Please design the floor of a flight controller's case. It carries the circuit board and hangs the whole unit, 42 g, on four rubber dampers.

Datum: the middle of the case, z = 0 at its underside.
- Dampers at (±25.5, ±42) mm: neck 6 across and 1.6 long, lip 9 across and 1.6 high above it.
- Board 40 x 68 x 1.6 mm, with 2.7 mm holes on a 30.5 mm square. Its underside is at z = 5.6, and soldered pins show beneath it.
- Lid: outside 46 x 76 with corners of 5 mm, walls 1.6 thick, their lower edge at z = 3.8. Its four bosses press on the board over the holes and take 2.2 x 12 thread-forming screws from below.

The lid must find its place before the screws go in. Rotor shake reaches the case weakened, and the air is that of a room. Make two a year.

Two thicknesses settle this part: the dampers want 1.6 mm, and the case wants a stiffer floor. So the ears are 1.6 mm thick and the floor, 46 x 76 mm, is 3.4. Both start from one flat underside, on which it prints in PETG without supports. The damper's lip clears the thicker floor by about 2 mm.

Four bosses of 5.6 mm rise 2.2 mm above the floor and hold the board's pins clear. Their 2.6 mm holes let the screws slide through. Tray and board take up 7.2 mm of each 12 mm screw, which leaves 4.8 mm of thread in the lid.

A rim, 1.2 mm wide and 1.4 high, runs just inside the lid's walls with 0.4 mm of play and locates it. The board is wider than the space inside this rim, but passes 0.8 mm above it.

The model, in CadQuery:

```python
"""Controller tray."""

import math

import cadquery as cq

CLEAR = {2: 2.4, 2.2: 2.6, 2.5: 2.9, 3: 3.4, 6.35: 6.8}  # clearance holes
DAMPERS = [(x, y) for x in (-25.5, 25.5) for y in (-42, 42)]
DAMPER_NECK = 6
EAR_D = 13
CASE_W = 46
CASE_L = 76
CASE_R = 5
CASE_WALL = 1.6
TRAY_T = 3.4
DAMPER_SEAT_T = 1.6  # the tray's ears
LID_PLAY = 0.4
FC_PITCH = 30.5
FC_LIFT = 2.2
FC_BOSS_D = 5.6

inner = CASE_WALL + LID_PLAY

tray = cq.Workplane("XY").rect(CASE_W, CASE_L).extrude(TRAY_T).edges("|Z").fillet(CASE_R)

for x, y in DAMPERS:
    ear = (
        cq.Workplane("XY")
        .center(x * 0.87, y * 0.87)
        .slot2D(2 * math.hypot(x * 0.13, y * 0.13) + EAR_D, EAR_D, math.degrees(math.atan2(y, x)))
        .extrude(DAMPER_SEAT_T)
    )
    tray = tray.union(ear)

# rim that locates the lid
rim = (
    cq.Workplane("XY", origin=(0, 0, TRAY_T))
    .rect(CASE_W - 2 * inner, CASE_L - 2 * inner)
    .extrude(1.4)
    .edges("|Z")
    .fillet(CASE_R - inner)
    .faces("|Z")
    .shell(-1.2)
)
bosses = (
    cq.Workplane("XY")
    .rarray(FC_PITCH, FC_PITCH, 2, 2)
    .circle(FC_BOSS_D / 2)
    .extrude(TRAY_T + FC_LIFT)
)
holes = (
    cq.Workplane("XY")
    .rarray(FC_PITCH, FC_PITCH, 2, 2)
    .circle(CLEAR[2.2] / 2)
    .extrude(TRAY_T + FC_LIFT)
)
necks = cq.Workplane("XY").pushPoints(DAMPERS).circle(DAMPER_NECK / 2).extrude(DAMPER_SEAT_T)

result = tray.union(rim).union(bosses).cut(holes).cut(necks)
```
